This is the second shaft of an oil-filled, three-stage gear train that rolls a welding robot's forearm; it carries up to 4 N m in both directions at about 1,300 rpm. Measured from its rear end, it runs in ball bearings 10 × 19 × 5 mm at 0 to 5 and 49 to 54 mm, with a 1 mm shim in front of the first, and is driven by a wheel of 10 mm bore with a 3 mm keyway at 6 to 16 mm. It drives a wheel of 64 teeth, module 1, that lies at 19 to 29 mm with its axis 41 mm away. The yearly need is 400.

A distance of 41 mm to a 64-tooth wheel of module 1 leaves 18 teeth for the pinion. Its root radius is only 7.75 mm, and a keyway for a 10 mm shaft reaches 6.4, so a loose pinion would have 1.35 mm under its teeth. I therefore cut the teeth into the shaft, from 16MnCr5, turned, hobbed and case-hardened.

The teeth run from 17 to 30 mm, past both sides of the 10 mm wheel, so its whole face stays in mesh. At 4 N m the tooth force is 4,000/9 = 444 N.

A 14 mm collar at 16 mm is the shoulder of the wheel that drives this shaft. It lies below the tooth root, as does the 12 mm shaft on the other side, so the hob runs out freely. The journals are ground to 10.01 mm after hardening, as the quench would spoil a turned fit; that is a light press for the bearings. The keyway is 8 mm long and leaves a core of 8.2 mm, where the torque causes about 37 MPa.

The part in CadQuery (millimetres):

```python
"""J4 fast shaft."""

import math
import cadquery as cq

LEAD_IN = 0.5
SMALL_LEAD_IN = 0.3  # on diameters up to 15


def polar(radius, angle):
    return radius * math.cos(math.radians(angle)), radius * math.sin(math.radians(angle))


module, teeth, start, end = 1, 18, 17, 30
lash = 0.03  # by so much each tooth is thinned
JOURNAL = 10.01  # m5, for the 10 mm bearings
width, length, floor, z = 3, 8, 3.2, 7  # width, length, its floor's distance from the axis, its start along the shaft

# Points (diameter, z) along turned steps, with a lead-in on each edge
steps = [
    (0, 0),
    (JOURNAL - 2 * SMALL_LEAD_IN, 0),
    (JOURNAL, SMALL_LEAD_IN),
    (JOURNAL, 16),
    (14 - 2 * SMALL_LEAD_IN, 16),
    (14, 16 + SMALL_LEAD_IN),
    (14, start),
    (20 - 2 * LEAD_IN, start),
    (20, start + LEAD_IN),
    (20, end - LEAD_IN),
    (20 - 2 * LEAD_IN, end),
    (12, end),
    (12, 48.8 - SMALL_LEAD_IN),
    (12 - 2 * SMALL_LEAD_IN, 48.8),
    (JOURNAL, 48.8),
    (JOURNAL, 54 - SMALL_LEAD_IN),
    (JOURNAL - 2 * SMALL_LEAD_IN, 54),
    (0, 54),
]
turned = (
    cq.Workplane("XZ")
    .polyline([(d / 2, level) for d, level in steps])
    .close()
    .revolve(360, (0, 0, 0), (0, 1, 0))
)

key_slot = (
    cq.Workplane("YZ", origin=(floor, 0, z + length / 2))
    .slot2D(length, width, 90)
    .extrude(0.6 * width + 0.5)
)

# What is cut from between involute teeth of 20 degrees; a tooth stands on +x.
# The flanks stay as hobbed and hardened, and are thinned for the quench's growth
pitch, pressure = module * teeth / 2, math.radians(20)
base, root, tip = pitch * math.cos(pressure), pitch - 1.25 * module, pitch + 1.1 * module


def flank(tooth, hand, radius):
    roll = math.acos(min(base / radius, 1))
    half = (math.pi / 2 - lash / module) / teeth + math.tan(pressure) - pressure - math.tan(roll) + roll
    return polar(radius, 360 * tooth / teeth + hand * math.degrees(half))


outline = (
    cq.Workplane("XY", origin=(0, 0, start))
    .rect(3 * tip, 3 * tip)
    .moveTo(*flank(0, -1, root))
)
for k in range(teeth):
    outline = (
        outline.lineTo(*flank(k, -1, base))
        .threePointArc(flank(k, -1, pitch), flank(k, -1, tip))
        .lineTo(*flank(k, 1, tip))
        .threePointArc(flank(k, 1, pitch), flank(k, 1, base))
        .lineTo(*flank(k, 1, root))
        .lineTo(*flank((k + 1) % teeth, -1, root))
    )
tooth_gaps = outline.close().extrude(end - start)

result = turned.cut(key_slot).cut(tooth_gaps)
```
